- Holds one side of a drone pilot's camera between two decks, and lets it be tilted by hand from level to 45° up. One design should do for left and right.
- Datum: the camera's tilt axis, x toward the tail, z up. Sizes in mm.
- The camera is 19 wide, with an M2 thread in each side on the axis. Shorter cameras have theirs 6 to 9 farther forward.
- Deck faces: z = -14.2 and +10.8, set by 25 mm posts. Both decks are 2.5 thick.
- Slots, 2.6 wide: in the lower deck from x = -4.7 to 0.8; in the upper from 10.3 to 16.3 and 26.3 to 31.3.
- The camera's lead and plug, behind it, must stay reachable from the side.
- Load: a 7 g camera at 6 g, vibration and knocks. It must not rattle.
- Yearly need: 6,000.

The load is tiny, 0.007 × 6 × 9.81 = 0.4 N, so fit matters more than strength. I rout the plate from 2.5 mm phenolic laminate, which goes into the 2.6 mm slots with 0.1 mm of play.

One tab below and two above fill their slots lengthwise. They are 2.4 mm high, so they don't stand out of the decks. Between its shoulders the plate measures 25.1 mm, 0.1 mm more than the posts, so the decks nip it and it can't rattle. Small reliefs at the tabs' roots let the shoulders seat square despite the round cutter.

A 2.2 mm hole takes the camera's screw on the tilt axis, and a 5.5 mm slot in front of it takes shorter cameras. Behind the camera only a rail about 6 mm high remains under the upper deck, which leaves the lead and plug open to the side. The plate is flat and plain on both faces, so it serves left and right.

The model, in CadQuery:

```python
"""Side plate. Drawn flat: its x runs toward the tail and its y is the drone's z. The camera's tilt axis is at (-74.3, 21.5), not at the origin."""

import math
import cadquery as cq

PLATE_T = 2.5
DECK_GAP = 25
BOTTOM_Z = 4.8  # the lower deck's underside, above the ground
DECK_Z = BOTTOM_Z + PLATE_T
TOP_Z = DECK_Z + DECK_GAP
M2_HOLE = 2.2
ROUTER_R = 1.05  # inside corners, for a 2 mm cutter
CAMERA_X = -74.3
CAMERA_Z = 21.5
TAB_H = 2.4
SIDE_NIP = 0.1
SIDE_FOOT, SIDE_HEAD = DECK_Z - SIDE_NIP / 2, TOP_Z + SIDE_NIP / 2
FOOT_TAB, TOP_TABS = (-79, -73.5), [(-64, -58), (-48, -43)]
SIDE_BACK = [(-70, SIDE_FOOT, 0), (-71.5, 14.5, 3), (-65.5, 24, 6), (-59, 25.8, 4), (-46, 26, 3), (-39.5, 30.5, 1), (-39.5, SIDE_HEAD, 0)]
SIDE_FRONT = [(-77, SIDE_HEAD, 3), (-84.8, 28, 8), (-87.7, 20.2, 1), (-77.3, 15.8, 1.2), (-79.3, 10.3, 1.5), (-82.3, 9.5, 1), (-82.3, SIDE_FOOT, 0)]
SIDE_SLOT = (-81.8, 21, 5.5)  # x, z and length of the slot for shorter cameras


def bend(before, p, after, r):
    """Start, middle and end of the arc that rounds the corner p."""
    a, b = (before - p).normalized(), (after - p).normalized()
    half = a.getAngle(b) / 2
    run = r / math.tan(half)
    return (p + a * run, p + (a + b).normalized() * (r / math.sin(half) - r), p + b * run) if run > 1e-6 else (p,)


def outline(corners):
    """A closed wire through corners (x, y, radius), each rounded by its radius."""
    points = [cq.Vector(x, y) for x, y, _ in corners]
    arcs = [bend(points[k - 1], points[k], points[(k + 1) % len(points)], c[2]) for k, c in enumerate(corners)]
    start = arcs[-1][-1]
    path = cq.Workplane("XY").moveTo(start.x, start.y)
    for arc in arcs:
        path = path.lineTo(arc[0].x, arc[0].y)
        if len(arc) == 3:
            path = path.threePointArc((arc[1].x, arc[1].y), (arc[2].x, arc[2].y))
    return path.close()


def tab(x0, x1, z, way):
    relief, r = 2 * ROUTER_R * math.copysign(1.05, x1 - x0), ROUTER_R
    low, high = z - way * 1.1 * r, z + way * TAB_H
    return [(x0 - relief, z, 0), (x0 - relief, low, r), (x0, low, r), (x0, high, 0.4), (x1, high, 0.4), (x1, low, r), (x1 + relief, low, r), (x1 + relief, z, 0)]


front_tab, rear_tab = (tab(x1, x0, SIDE_HEAD, 1) for x0, x1 in TOP_TABS)
result = (
    outline(tab(*FOOT_TAB, SIDE_FOOT, -1) + SIDE_BACK + rear_tab[:6] + front_tab[2:] + SIDE_FRONT)
    .moveTo(CAMERA_X, CAMERA_Z)
    .circle(M2_HOLE / 2)
    .moveTo(*SIDE_SLOT[:2])
    .slot2D(SIDE_SLOT[2], M2_HOLE)
    .extrude(PLATE_T)
)
```
